Two upright members behind a dressing table keep its mirror from being pushed over. Design one; 6,000 a year, painted.

It lies flat against the case below and the mirror above, whose backs are in one plane. M6 bolts pass through it into both. Taking the lowest bolt as zero, they are at 0 and 77 mm (case) and at 192 and 482 mm (mirror), all on one vertical line. Board and paint thicknesses can shift the mirror by 1.3 mm against the case. The washers are 18 mm across.

The wall is 25 mm behind the case, and washers and bolt head take 5.2 mm of that. The mirror's edge is 17 mm outside the bolt line, and the part should stay hidden behind it.

A person steadying herself pushes the mirror's top, 767 mm up, with 30 N, shared between the two members.

The job is bending over a long, thin shape, so I use a beech strip with the grain upright, sawn, drilled and painted.

It is 18 mm thick, which leaves 1.8 mm between bolt heads and wall. At 30 mm wide it stays 2 mm inside the mirror's edge. It runs 22 mm past the end bolts, for a length of 526 mm.

The worst section is at the upper case bolt. There 15 N acts with a lever of 690 mm, giving 10.4 Nm. With the hole taken out, 21 mm of width remains: 1,134 mm³ and 9.1 MPa, a small part of beech's strength.

The holes are 9 mm for M6 bolts. That gives 1.5 mm of movement each way, enough for the 1.3 mm that boards and paint can add up to. The 18 mm washers still cover the holes with the bolt at one side.

CAD program (FreeCAD, mm):

```python
"""Support, lying flat: y runs up from its lower end, so the lowest bolt is at y = 22."""

import FreeCAD as App
import Part
from FreeCAD import Vector

BOARD = 18
DESK_H = 760
CASE_H = 255
PLINTH_H = 25
CAP_T = 12
SUPPORT_W = 30
SUPPORT_END = 22
FLOAT_HOLE = 9  # in the supports: takes up the boards and paint between case and mirror
CASE_BOLTS = (158, 235)
FRAME_BOLTS = (40, 330)
TOP_Z = DESK_H - BOARD
CASE_Z = TOP_Z - CASE_H
MIRROR_Z = DESK_H + PLINTH_H + CAP_T
BOLT_ZS = [CASE_Z + h for h in CASE_BOLTS] + [MIRROR_Z + h for h in FRAME_BOLTS]
SUPPORT_HOLES = [(0, z - BOLT_ZS[0] + SUPPORT_END) for z in BOLT_ZS]
SUPPORT_L = SUPPORT_HOLES[-1][1] + SUPPORT_END

support = Part.makeBox(SUPPORT_W, SUPPORT_L, BOARD, Vector(-SUPPORT_W / 2, 0, 0))
for x, y in SUPPORT_HOLES:
    support = support.cut(Part.makeCylinder(FLOAT_HOLE / 2, BOARD + 2, Vector(x, y, -1)))

result = support
Part.show(result)
```
